Datum: the seat face on the motor's axis; x along the motor, y down, z outward from the robot's centre.
- Encloses a robot arm's servo motor, keeps out dust and damp cloths, and carries off its heat.
- Motor with its adapter: 80 mm square with R6 corners, from x = 52 to 258. The reducer behind it, 94 mm round, passes through the seat. The motor's plugs need room to z = -115 around x = 158 and 244.
- Heat pads, 92 x 46 x 5 mm, 6 W/m K, lie on the motor's upper and lower sides at x = 142.5; they work at 3.5 mm thick.
- Seat: flat gasket. Two M5 screws come from behind the seat at y = ±58, z = -86. Two M5 threads in the seat wait at y = ±84, z = 0. A cable way through the seat, z = -96 to -68 and y = ±26, must open into the cover.
- An M40 conduit gland with locknut enters at x = 78, its face at z = -116.
- Condensate must drain from the underside through a 20 mm push-in plug.
- 45 a year.

This is a deep, closed shell with inward ribs and a local boss. Milled from solid it would start as a block of about 29 kg, so I cast it in A356 in sand, round one core. Walls are 5 mm and the outside has 1.5° of draft.

Three ribs above and three below reach to 43.5 mm from the axis, which squeezes the pads to 3.5 mm. Each tip touches its pad over 5 x 92 mm, so together they pass 6 x 6 x 0.005 x 0.092 / 0.0035 = 4.7 W/K into the shell.

The cover slides on along x, and its mouth and wall leave a way only to about z = -95: plugs that stand to z = -115 would catch by 20 mm. Bulges over them would give room only once the cover is on, and a deeper mouth wouldn't help, as the wall under the gland lies at z = -111. So I ask the motor's designer for angled plugs that stay within z = -90, cables included. The wall over them lies at z = -94 to -96, which leaves them at least 4 mm, and the shell needs no bulges. Until such plugs are agreed, the brief's room to z = -115 is missed, and no cover should be cast. A round boss gives the gland a flat 5 mm wall for its locknut. The rim is thick enough for two blind M5 threads, and two lugs take the screws from the motor's side. The lugs carry 2 mm of stock, so a disc cutter can face the screw seats. Only mouth, lugs, inlet and holes are machined.

CAD program (CadQuery, mm):

```python
"""Motor cover."""

import math
import cadquery as cq

PITCH, CLEAR = {5: 0.8}, {5: 5.5}  # ISO metric coarse, ISO 273 medium

SERVO = 80
COVER_L, COVER_WALL, COVER_RIM, COVER_DRAFT = 310, 5, 18, 1.5  # the core's edges are rounded to R2
COVER_ROWS = [(x, -h, h, -inner, outer) for x, h, inner, outer in ((0, 75, 106, 75), (60, 74, 105, 74), (130, 70, 102, 71), (COVER_L, 67, 98, 67))]
COVER_POWERS = (2.2, 5)
COVER_END = 20
COVER_MOUTH = [(-96, -54, 26), (56, -54, 53), (56, 54, 53), (-96, 54, 26)]  # it slides on only over angled plugs that stay within z = -90, which the motor still has to get
COVER_HOLES = [(-86, 58), (-86, -58)]  # screwed from the arm's side, behind its swing
LUG_HOLES, LUG_W, LUG_T, LUG_REACH = [(0, -84), (0, 84)], 18, 12, 91  # screwed from the motor's side, so the cover comes off at any angle of the arm
LUG_STOCK, LUG_CUTTER, LUG_CUTTER_Y = 2, (50, 4), 102  # a disc cutter makes the seats of the screws' heads
DRAIN_AT = (42, 74.5, 0)
DRAIN_D = 20
RIB_X, RIB_Z, RIB_T, RIB_RAMP = (95, 190), (-19, 0, 19), 5, 30  # the cover is the motor's heat sink: its ribs bear on a soft pad on each side
HEAT_PAD_GAP = 3.5
INLET_X, INLET_D, INLET_TOP, INLET_THREAD, INLET_WALL = 78, 64, 116, (40, 1.5), 5


def section(x, y0, y1, z0, z1, slope):
    """The outline across X at x: y0 to y1 wide at height 0, z0 to z1 high. Powers: 2 an ellipse, 3 full, 6 nearly square. Both halves lean in from the middle by slope, the draft."""
    y, half, edges = (y0 + y1) / 2, (y1 - y0) / 2, []
    for high, power in zip((z1, z0), COVER_POWERS):
        lean = min(slope * abs(high), 0.6 * half)
        turns = [k * math.pi / 400 for k in range(401)]
        rise = [abs(math.sin(t)) ** (2 / power) if 0 < k < 400 else 0 for k, t in enumerate(turns)]
        fine = [cq.Vector(x, y + (half - lean * r) * math.copysign(abs(math.cos(t)) ** (2 / power), math.cos(t)), high * r) for t, r in zip(turns, rise)]
        run = [0.0]
        for a, b in zip(fine, fine[1:]):
            run.append(run[-1] + (b - a).Length)
        points = [fine[0]]
        for k in range(1, 12):
            s = run[-1] * k / 12
            i = max(j for j in range(400) if run[j] <= s)
            points.append(fine[i] + (fine[i + 1] - fine[i]) * ((s - run[i]) / (run[i + 1] - run[i])))
        points.append(fine[-1])
        ways = [cq.Vector(0, -lean, way * high).normalized() * (run[-1] / 12) for way in (1, -1)]
        edges.append(cq.Edge.makeSpline(points, tangents=ways, parameters=list(range(13)), scale=False))
    return cq.Wire.assembleEdges(edges)


def rounded(s, depth):
    """Rows that close the end s over depth, flat with an edge of that radius."""
    x, y0, y1, z0, z1 = s
    out = []
    for f in (0.12, 0.2, 0.3, 0.4, 0.5, 0.6, 0.7, 0.8, 0.87, 0.93, 0.97, 0.99, 1):
        edge = depth * (1 - f)
        out.append((x - depth * (1 - math.sqrt(1 - f * f)), y0 + edge, y1 - edge, z0 + edge, z1 - edge))
    return out


def even(rows, step):
    """Rows at even steps, on curves that pass through the given ones and never overshoot them: a loft through uneven sections bulges."""
    steps = [math.hypot(b[0] - a[0], max(abs(v - u) for u, v in zip(a[1:], b[1:]))) for a, b in zip(rows, rows[1:])]
    rates = [[(v - u) / h for u, v in zip(a, b)] for a, b, h in zip(rows, rows[1:], steps)]
    slopes = [rates[0], *([2 * p * q / (p + q) if p * q > 0 else 0 for p, q in zip(a, b)] for a, b in zip(rates, rates[1:])), rates[-1]]
    out, count = [], max(round(sum(steps) / step), 20)
    for i in range(count):
        s, k = i * sum(steps) / (count - 1), 0
        while k < len(steps) - 1 and s > steps[k]:
            s, k = s - steps[k], k + 1
        t, h = s / steps[k], steps[k]
        out.append([(1 + 2 * t) * (1 - t) ** 2 * a + t * (1 - t) ** 2 * h * p + t * t * (3 - 2 * t) * b + t * t * (t - 1) * h * q for a, b, p, q in zip(rows[k], rows[k + 1], slopes[k], slopes[k + 1])])
    return out


def laid(rows, wall, end, past, step):
    if wall:
        def slope(k, i):
            a, b = rows[max(k - 1, 0)], rows[min(k + 1, len(rows) - 1)]
            return (b[i] - a[i]) / (b[0] - a[0])

        rows = [(r[0], *(r[i] + wall * math.hypot(1, slope(k, i)) * (1 if i % 2 else -1) for i in range(1, 5))) for k, r in enumerate(rows)]
        rows[0] = (rows[0][0] - past, *rows[0][1:])
    last = (rows[-1][0] - wall, *rows[-1][1:])
    return even(rows[:-1] + rounded(last, max(end - wall, 1))[::-1], step)


def body(rows, wall=0.0, end=20, past=1.0, draft=1.5, step=15):
    """A smooth solid along X through rows (x, y0, y1, z0, z1), closed at the last x with an edge radius end.
    With wall: the room inside, which runs past the open end."""
    rows = laid(rows, wall, end, past, step)
    near = [(rows[max(k - 1, 0)], rows[min(k + 1, len(rows) - 1)]) for k in range(len(rows))]
    steep = [min(math.hypot(1, max(abs(b[1] - a[1]), abs(b[2] - a[2])) / (b[0] - a[0])), 4) for a, b in near]
    return cq.Solid.makeLoft([section(*r, math.tan(math.radians(draft)) * s) for r, s in zip(rows, steep)])


def cover_body(wall=0):
    """The motor cover along x, its round side toward +z; with wall, the room inside."""
    r, top = INLET_D / 2 - wall, INLET_TOP - INLET_WALL * bool(wall)
    inlet = (
        cq.Workplane("XZ", origin=(INLET_X, 0, 0))
        .polyline([(0, -80), (r + 1.5, -80), (r, -top), (0, -top)])
        .close()
        .revolve(360, (0, 0, 0), (0, 1, 0))
    )
    # draft on the closed end
    tip, high = COVER_L - wall - 1, 200
    back = tip - high * math.tan(math.radians(COVER_DRAFT))
    wedge = (
        cq.Workplane("XZ")
        .polyline([(-5, -high), (back, -high), (tip, 0), (back, high), (-5, high)])
        .close()
        .extrude(200, both=True)
    )
    return cq.Workplane(obj=body(COVER_ROWS, wall, COVER_END)).union(inlet).intersect(wedge)


def cover_mouth(x0, x1):
    mouth = cq.Workplane("YZ", origin=(x0, 0, 0)).polyline([(y, z) for z, y, r in COVER_MOUTH]).close().extrude(x1 - x0)
    for z, y, r in COVER_MOUTH:
        mouth = mouth.edges(cq.selectors.NearestToPointSelector(((x0 + x1) / 2, y, z))).fillet(r)
    return mouth


def cover_room():
    (x0, x1), tip, root = RIB_X, SERVO / 2 + HEAT_PAD_GAP, COVER_ROWS[0][2]
    beyond_rim = cq.Workplane("YZ", origin=(COVER_RIM, 0, 0)).rect(400, 400).extrude(COVER_L)
    room = cover_body(COVER_WALL).intersect(beyond_rim).union(cover_mouth(-1, COVER_RIM + 4))
    for z in RIB_Z:
        for s in (-1, 1):
            rib = (
                cq.Workplane("XY", origin=(0, 0, z))
                .polyline([(x0 - RIB_RAMP, s * root), (x0, s * tip), (x1, s * tip), (x1 + RIB_RAMP, s * root)])
                .close()
                .extrude(RIB_T / 2, both=True)
            )
            room = room.cut(rib)
    return room


def cover_lugs():
    """As cast, on the parting line."""
    root = COVER_ROWS[0][2] - COVER_WALL
    return (
        cq.Workplane("XY")
        .pushPoints([(LUG_T / 2, s * (LUG_REACH + root) / 2) for s in (-1, 1)])
        .rect(LUG_T + 2 * LUG_STOCK, LUG_REACH - root)
        .extrude(LUG_W / 2, both=True, taper=COVER_DRAFT)
    )


lugs = (
    cover_lugs()
    .intersect(cq.Workplane("YZ").rect(400, 400).extrude(100))
    .copyWorkplane(cq.Workplane("YZ", origin=(LUG_T, 0, 0)))
    .pushPoints([(s * LUG_CUTTER_Y, 0) for s in (-1, 1)])
    .circle(LUG_CUTTER[0] / 2)
    .cutBlind(LUG_CUTTER[1])
)

part = lugs.union(cover_body()).cut(cover_room())

part = (
    part.copyWorkplane(cq.Workplane("XY", origin=(INLET_X, 0, -INLET_TOP)))
    .circle((INLET_THREAD[0] + 0.5) / 2)
    .cutBlind(INLET_WALL)
)
part = (
    part.copyWorkplane(cq.Workplane("XZ", origin=(DRAIN_AT[0], DRAIN_AT[1] + 1, DRAIN_AT[2])))
    .circle(DRAIN_D / 2)
    .cutBlind(2 * COVER_WALL)
)

# blind tapped holes; their cores are drilled three pitches deeper
for points, d, depth in (
    (COVER_HOLES, 5, 12.5),
    (COVER_HOLES, 5 - PITCH[5], 12.5 + 3 * PITCH[5]),
    (LUG_HOLES, CLEAR[5], LUG_T),
):
    part = (
        part.copyWorkplane(cq.Workplane("YZ"))
        .pushPoints([(-y, z) for z, y in points])
        .circle(d / 2)
        .cutBlind(depth)
    )

result = part
```
